An arbor press is also used to make centre marks in steel and softer metals. This tool does the marking.

- It fits a socket in the end of the press's ram, 15 mm in diameter and 34 mm deep, with a 0.5 mm chamfer at the mouth.
- A magnet at the bottom of the socket is all that keeps the tool from falling. The magnet must not take the load.
- The ram's end round the socket is 31.75 mm square, in unhardened C45.
- Worst load: 17.8 kN along the axis.
- Changed by hand, without tools.
- 3,000 a year, for an oily shop.

The tool must be magnetic, and harder than the steel it marks, so it is O1 tool steel, hardened after turning and then tempered to about 58 HRC. Left untempered, it could splinter under the load.

The shank is ground to 14.95 mm for a slip fit and is 33 mm long, 1 mm short of the magnet. The load passes through a 23 mm shoulder instead. On the ring outside the socket's chamfer that gives 17.8 kN / 214 mm² = 83 MPa, well within unhardened C45. A 1 mm wide groove under the shoulder gives the grinding wheel room and lets the shoulder seat flat.

Below the shoulder are 14 mm of plain cylinder for the fingers, then a 17 mm cone with an included angle of about 66 degrees. It ends in a 1 mm flat, since a knife-sharp tip would chip. Blackening keeps off rust as long as it is oiled.

The model, in CadQuery:

```python
"""Pointed punch, drawn point up, with the end of its shank at z = 0."""

import cadquery as cq

CHAMFER = 1
SOCKET_D = 15
RUN_PLAY = 0.05
UNDERCUT = 1  # a half-round groove at ground shoulders
SHANK_D, SHANK_L, PUNCH_D, PUNCH_L = SOCKET_D - RUN_PLAY, 33, 23, 31
POINT_L = 17
POINT_D = 1

punch = (
    cq.Workplane("XZ")
    .moveTo(0, 0)
    .lineTo(SHANK_D / 2 - CHAMFER, 0)
    .lineTo(SHANK_D / 2, CHAMFER)
    .lineTo(SHANK_D / 2, SHANK_L - UNDERCUT)
    .threePointArc(
        (SHANK_D / 2 - UNDERCUT / 2, SHANK_L - UNDERCUT / 2),
        (SHANK_D / 2, SHANK_L),
    )
    .lineTo(PUNCH_D / 2, SHANK_L)
    .lineTo(PUNCH_D / 2, SHANK_L + PUNCH_L - POINT_L)
    .lineTo(POINT_D / 2, SHANK_L + PUNCH_L)
    .lineTo(0, SHANK_L + PUNCH_L)
    .close()
    .revolve(360, (0, 0, 0), (0, 1, 0))
)

result = punch
```
